- Moves along a gripper's axis and swings two finger cranks, one on each side.
- Driven by a pressed-in bronze nut on an M8 screw: body 13.05 mm across and 11 mm long, front collar 18 mm across and 2.9 mm thick. Closing pulls the nut rearward with up to 2,600 N, shared by both cranks.
- Crank pins: 5.94 mm across, square to the screw. Over the stroke of 23.6 mm their distance from the screw's axis varies between 32 and 35 mm.
- Room along the axis: 38 mm between two fixed stops, which includes the stroke.
- Room along the pins: 27 mm between the crank plates.
- Room sideways: 50 mm each side of the axis.
- Open to dust and rain. 100 a year.

The pins move on arcs while this part moves straight, so each runs in a cross slot. The slots are 6.1 mm wide, and their round ends let the pin's centre go from 31.5 to 35.5 mm, half a millimetre more than it needs at either end.

The stops leave 38 − 23.6 = 14.4 mm for the thickness, and the bar takes 14 mm. It is 26 mm wide, with half a millimetre free beside each crank plate, and 86 mm long, which leaves 4.4 mm of metal beyond each slot.

The nut sits in a 13 mm reamed hole. Its collar lies in a recess on the front face, so the closing pull goes through the collar and not the press fit.

At the peak each pin bends the bar with 1,300 N × 35 mm = 45 N m. Beside the nut's hole that gives at most about 140 MPa. 7075 keeps a factor above three there; 6061 would have about two. The bar is milled and hard anodised, since the pins rub in its slots. The nut's hole is masked: a coat of 0.05 mm would narrow it by as much and double the interference of the press fit.

The part in build123d (millimetres):

```python
"""Crosshead."""

from build123d import *

GRIP_NUT_D = 13
JAW_W = 26
X = Vector(1, 0, 0)
CUT = Mode.SUBTRACT
ON_BASE = (Align.CENTER, Align.CENTER, Align.MIN)


def holes(builder, points, along, d, depth, **kind):
    """Cuts holes, and keeps their list and the undrilled shape for the machine programs."""
    if not hasattr(builder, "holes"):
        builder.blank, builder.holes = builder.part, []
    builder.holes += [dict(at=tuple(Vector(point)), along=tuple(along), d=d, depth=depth, **kind) for point in points]
    with Locations(*[Plane(point, z_dir=along) for point in points]):
        Cylinder(d / 2, depth, align=ON_BASE, mode=CUT)
        if "tap" in kind:
            Cylinder(kind["tap"] / 2, kind["tap_depth"], align=ON_BASE, mode=CUT)
        if "counterbore" in kind:
            Cylinder(kind["counterbore"][0] / 2, kind["counterbore"][1], align=ON_BASE, mode=CUT)
        if "countersink" in kind:
            Cone(kind["countersink"] / 2, d / 2 - 0.5, (kind["countersink"] - d) / 2 + 0.5, align=ON_BASE, mode=CUT)


def drill(builder, d, points, along, depth, through=True):
    holes(builder, points, along, d, depth, through=through)


def ream(builder, d, points, along, depth, through=True, lead_in=0.4):
    """A hole to IT7: reamed, or bored if it is large. Its mouth is chamfered unless lead_in is 0."""
    holes(builder, points, along, d, depth, through=through, fine=True, **({"countersink": d + 2 * lead_in} if lead_in else {}))


def drilled(builder):
    part = builder.part
    part.blank, part.holes = builder.blank, builder.holes
    return part


with BuildPart() as p:
    with BuildSketch():
        RectangleRounded(14, 86, 5)
        with Locations((0, 33.5), (0, -33.5)):
            SlotCenterToCenter(4, 6.1, rotation=90, mode=CUT)
    extrude(amount=JAW_W / 2, both=True)
    drill(p, 18.2, [(7, 0, 0)], -X, 3, False)
    ream(p, GRIP_NUT_D, [(4, 0, 0)], -X, 11, lead_in=0)

result = drilled(p)
```
